This part closes the floor and back of a heat press's plastic control box and carries the power parts. Measurements are back and up from the box's lower front edge, and sideways from its middle.

- **Box:** open below and behind, 99 mm deep, roof's inner face at 124.5 mm. Side walls stand 52.4 to 52.9 mm from the middle at the screws. Holes for 3.5 mm screws are in both sides at (19, 8), (58, 8), (89.5, 24) and (89.5, 97).
- **Relay:** on the back, two M4 screws 47.6 mm apart, one above the other. It passes 11.4 A at about 1.15 V drop, and a finned heat sink goes outside behind it.
- **Supply:** on the floor, two M4 screws 48 mm apart.
- **Mains inlet:** snaps into a 27.4 x 19.8 mm cut-out in the back.
- Two separate earth connections.
- No openings for fingers or lint.
- 20,000 a year.

The relay turns 11.4 x 1.15 = 13 W into heat inside a box without vents, so the back must be metal. Mains earth also needs a metal part to end on. One bent sheet of 1.52 mm S235 steel does both jobs, and serves as floor as well.

Floor and back join in a 15.5 mm bend. A second bend at the top carries a lip under the box's roof, which closes that corner. The sheet is 103.6 mm wide and slides in between the side walls.

Eight tabs are bent up at the edges, four a side, with 2.8 mm pilot holes for the side screws. Each tab reaches to 0.1 mm from its wall, so tightening does not pull the plastic in. Reliefs beside the tabs let them bend cleanly.

The back has the inlet cut-out and the relay's holes, the floor those for the supply, an earth stud and a clinch nut. Powder coat is masked where earth and heat must pass.

CAD program (FreeCAD, mm):

```python
"""Controller chassis."""

import FreeCAD as App
import Part
from FreeCAD import Vector
from math import radians, sqrt, tan

BOX_W = 110
BOX_D = 99
BOX_H = 127
KNEE = 42
SLOPE = 35
BOX_WALL = 2.5
SIDE_WALL = 3
SIDE_DRAFT = 0.6
FLOOR_SCREWS, BACK_SCREWS = [(19, 8), (58, 8)], [(89.5, 24), (89.5, 97)]
CHASSIS_T, CHASSIS_W, CHASSIS_FLOOR, CHASSIS_R, CHASSIS_LIP = 1.52, 103.6, 1, 15.5, 10
TAB_W, TAB_L, TAB_HOLE, TAB_PILOT, RELIEF = 11, 13, 7, 2.8, 4
RELAY_AT, RELAY_PITCH, INLET_AT, INLET_HOLE = (-20, 76), 47.6, (-22, 30), (27.4, 19.8)  # on the back
SUPPLY_AT, SUPPLY_PITCH, EARTH_AT, BOND_AT, CLINCH_HOLE = (-15, 39), 48, (6, 64), (26, 20), 5.4  # on the floor
PANEL = App.Placement(Vector(0, 0, KNEE), App.Rotation(Vector(1, 0, 0), 90 - SLOPE))
CHASSIS_BACK = BOX_D - BOX_WALL
RELAY_SCREWS = [(RELAY_AT[0], RELAY_AT[1] + s * RELAY_PITCH / 2) for s in (-1, 1)]
SUPPLY_SCREWS = [(SUPPLY_AT[0] + s * SUPPLY_PITCH / 2, SUPPLY_AT[1]) for s in (-1, 1)]


def inside_x(y, z):
    """Where the drafted inner face of a side wall lies."""
    return BOX_W / 2 - SIDE_WALL - PANEL.inverse().multVec(Vector(0, y, z)).z * tan(radians(SIDE_DRAFT))


def tab_x(y, z):
    """The outer face of the chassis tab at that screw."""
    return round(inside_x(y, z) - 0.1, 1)


def bend(centre, start, end):
    """A quarter circle about centre."""
    middle = centre + (start + end - centre * 2) * sqrt(0.5)
    return Part.Arc(start, middle, end).toShape()


def chassis_tab(reach):
    """A tab bent up from the plane z = 0, with its screw hole."""
    t = CHASSIS_T
    y = -TAB_W / 2
    outside = [
        Vector(reach, y, 2 * t),
        Vector(reach, y, TAB_L),
        Vector(reach - t, y, TAB_L),
        Vector(reach - t, y, 2 * t),
    ]
    foot = [
        Vector(reach - 2 * t, y, t),
        Vector(reach - 5, y, t),
        Vector(reach - 5, y, 0),
        Vector(reach - 2 * t, y, 0),
    ]
    centre = Vector(reach - 2 * t, y, 2 * t)
    profile = Part.Wire([
        bend(centre, foot[-1], outside[0]),
        *Part.makePolygon(outside).Edges,
        bend(centre, outside[-1], foot[0]),
        *Part.makePolygon(foot).Edges,
    ])
    tab = Part.Face(profile).extrude(Vector(0, TAB_W, 0))
    pilot = Part.makeCylinder(TAB_PILOT / 2, 2, Vector(reach, 0, TAB_HOLE), Vector(-1, 0, 0))
    return tab.cut(pilot)


t, r, floor, back, top = CHASSIS_T, CHASSIS_R, CHASSIS_FLOOR, CHASSIS_BACK, BOX_H - BOX_WALL
front, lip = BOX_WALL + 0.3, back - r - CHASSIS_LIP
x = -CHASSIS_W / 2
low, high = Vector(x, back - r, floor + r), Vector(x, back - r, top - r)
bottom_flange = [
    Vector(x, back - r, floor + t),
    Vector(x, front, floor + t),
    Vector(x, front, floor),
    Vector(x, back - r, floor),
]
top_flange = [
    Vector(x, back - r, top),
    Vector(x, lip, top),
    Vector(x, lip, top - t),
    Vector(x, back - r, top - t),
]
back_outside = [Vector(x, back, floor + r), Vector(x, back, top - r)]
back_inside = [Vector(x, back - t, top - r), Vector(x, back - t, floor + r)]
profile = Part.Wire([
    *Part.makePolygon(bottom_flange).Edges,
    bend(low, bottom_flange[-1], back_outside[0]),
    Part.makeLine(*back_outside),
    bend(high, back_outside[-1], top_flange[0]),
    *Part.makePolygon(top_flange).Edges,
    bend(high, top_flange[-1], back_inside[0]),
    Part.makeLine(*back_inside),
    bend(low, back_inside[-1], bottom_flange[0]),
])
chassis = Part.Face(profile).extrude(Vector(CHASSIS_W, 0, 0))

for y, z in FLOOR_SCREWS + BACK_SCREWS:
    reach = tab_x(y, z)
    if (y, z) in FLOOR_SCREWS:
        wall = App.Placement(Vector(0, y, floor), App.Rotation())
    else:
        wall = App.Placement(Vector(0, back, z), App.Rotation(Vector(1, 0, 0), 90))
    relief = Part.makeBox(10, TAB_W + 3, 2 * t + 1, Vector(reach - RELIEF, -(TAB_W + 3) / 2, -(2 * t + 1) / 2))
    tab = chassis_tab(reach)
    for turn in (0, 180):
        place = wall * App.Placement(Vector(0, 0, 0), App.Rotation(Vector(0, 0, 1), turn))
        relief.Placement = place
        tab.Placement = place
        chassis = chassis.cut(relief).fuse(tab)

floor_holes = [Part.makeCylinder(4.5 / 2, t, Vector(x, y, floor)) for x, y in SUPPLY_SCREWS + [EARTH_AT]]
bond_hole = Part.makeCylinder(CLINCH_HOLE / 2, t, Vector(BOND_AT[0], BOND_AT[1], floor))
chassis = chassis.cut(floor_holes + [bond_hole])

relay_holes = [Part.makeCylinder(2.25, t, Vector(x, back, z), Vector(0, -1, 0)) for x, z in RELAY_SCREWS]
inlet = Part.makeBox(
    INLET_HOLE[0], t, INLET_HOLE[1],
    Vector(INLET_AT[0] - INLET_HOLE[0] / 2, back - t, INLET_AT[1] - INLET_HOLE[1] / 2),
)
inlet = inlet.makeFillet(1, [e for e in inlet.Edges if abs(e.tangentAt(e.FirstParameter).y) > 0.9])
chassis = chassis.cut(relay_holes + [inlet])

result = chassis.removeSplitter()
Part.show(result)
```
